Four of these hold the removable tray of a robot cart down on its chassis, each in the inside corner between a 3 mm upright side and the 6 mm tray floor above it. Taking that corner as datum, one M4 screw comes through the side from outside, 14 mm down, and another through the floor from above, 14 mm in; once the tray is on, no hand can reach the corner to hold a nut. People lift the cart by its tray, so with shock a bracket may have to carry 50 N of hanging chassis; the cart lives indoors, and eight brackets are needed a year.

Nobody can hold a nut in this corner, so the bracket carries its own threads: a 5.4 mm hole in each leg takes a pressed-in M4 clinch nut. That calls for steel sheet. I use 1.5 mm galvanised sheet, laser-cut and bent once, which needs no further coating indoors.

The hanging load bends the angle at its corner, with a lever of 14 - 1.5 = 12.5 mm. Over the 20 mm width this gives 50 x 12.5 / (20 x 1.5² / 6) = 83 MPa, safe for this steel. Both legs are 26 mm long, which leaves 9.3 mm of metal beyond each hole. The legs and holes are alike, so the bracket can't be fitted the wrong way round. The inside bend radius equals the sheet thickness.

CAD program (CadQuery, mm):

```python
"""Tray bracket, drawn upside down: in the cart its foot lies under the tray floor and its leg hangs down the side.

The corner between side and floor is the line y = z = 0.
"""

import cadquery as cq

ANGLE_T, ANGLE_BEND, ANGLE_W, ANGLE_LEG, ANGLE_HOLE = 1.5, 1.5, 20, 26, 14
CLINCH_HOLE = 5.4  # self-clinching nut M4


def bent_angle(width, foot, leg, thickness, radius):
    """Sheet bent square: the foot lies on z = 0 along +y, the leg stands on y = 0."""
    return (
        cq.Workplane("YZ")
        .polyline([(0, 0), (foot, 0), (foot, thickness), (thickness, thickness), (thickness, leg), (0, leg)])
        .close()
        .extrude(width / 2, both=True)
        .edges("|X")
        .edges(cq.selectors.NearestToPointSelector((0, thickness, thickness)))
        .fillet(radius)
        .edges("|X")
        .edges(cq.selectors.NearestToPointSelector((0, 0, 0)))
        .fillet(radius + thickness)
    )


bracket = (
    bent_angle(ANGLE_W, ANGLE_LEG, ANGLE_LEG, ANGLE_T, ANGLE_BEND)
    .copyWorkplane(cq.Workplane("XY", origin=(0, ANGLE_HOLE, ANGLE_T)))
    .hole(CLINCH_HOLE, ANGLE_T)
    .copyWorkplane(cq.Workplane("XZ", origin=(0, 0, ANGLE_HOLE)))
    .hole(CLINCH_HOLE, ANGLE_T)
)

result = bracket
```
